At each end of a robot track, an inductive switch on the carriage has to see a target on the deck that marks the end of the working travel, and at the near end the track's zero too. The switch is 18 mm across with a range of 8 mm, its face passes 36 mm above the 3 mm steel deck at up to 1.2 m/s, and the carriage may run 55 mm past the target's edge before it meets the buffers, and 100 mm more as they give way, with the signal held all the way. A rubber wiper leaves a way 35 mm high over the target's line, 15 mm to one side of it and 34 mm to the other, the deck can be reached only from above, grinding dust settles there, and 300 targets are needed a year.

An inductive switch needs a solid steel target close to its face. A sawn length of S235 flat bar does this with no forming.

At 32 mm high it leaves a 4 mm gap, half the switch's range, and passes 3 mm under the wiper. At 25 mm wide it covers the 18 mm switch with 3.5 mm to spare on each side, and suits 32 x 25 mm bright flat bar. Flat bar is not stocked at 32 x 24 mm, so at that width each piece would need a side milled. The 25 mm leave 2.5 mm beside the bar in the wiper's way. The signal must hold for 55 mm, the buffers' 100 mm stroke and the switch's 9 mm radius, so 164 mm is the least length. The bar is 200 mm long and stays under the switch right to the end of that stroke.

Two M5 screws, 140 mm apart, go down into threads in the deck. Their heads lie in counterbores 7 mm deep, 2 mm below the top, clear of the switch. The cut end is the edge that the switch reads. The bar is painted against rust.

The part in FreeCAD (millimetres):

```python
"""Limit cam."""

import FreeCAD as App
import Part
from FreeCAD import Vector

CLEAR = {3: 3.2, 4: 4.5, 5: 5.5, 6: 6.6, 8: 9, 10: 11, 12: 13.5, 16: 17.5, 20: 22, 24: 26}
SINK = {5: 9.5, 6: 11, 8: 15, 10: 18, 12: 20, 16: 26, 20: 34}
LIMIT_CAM = (25, 200, 32)  # sawn from 32 x 25 flat bar; on the deck, one at each end; the near one's edge is the track's zero too
LIMIT_CAM_BOLTS = [(0, -70), (0, 70)]

wide, long, high = LIMIT_CAM
cam = Part.makeBox(wide, long, high, Vector(-wide / 2, -long / 2, 0))
for x, y in LIMIT_CAM_BOLTS:
    cam = cam.cut(Part.makeCylinder(SINK[5] / 2, 7, Vector(x, y, high - 7)))
    cam = cam.cut(Part.makeCylinder(CLEAR[5] / 2, high, Vector(x, y, 0)))

result = cam
Part.show(result)
```
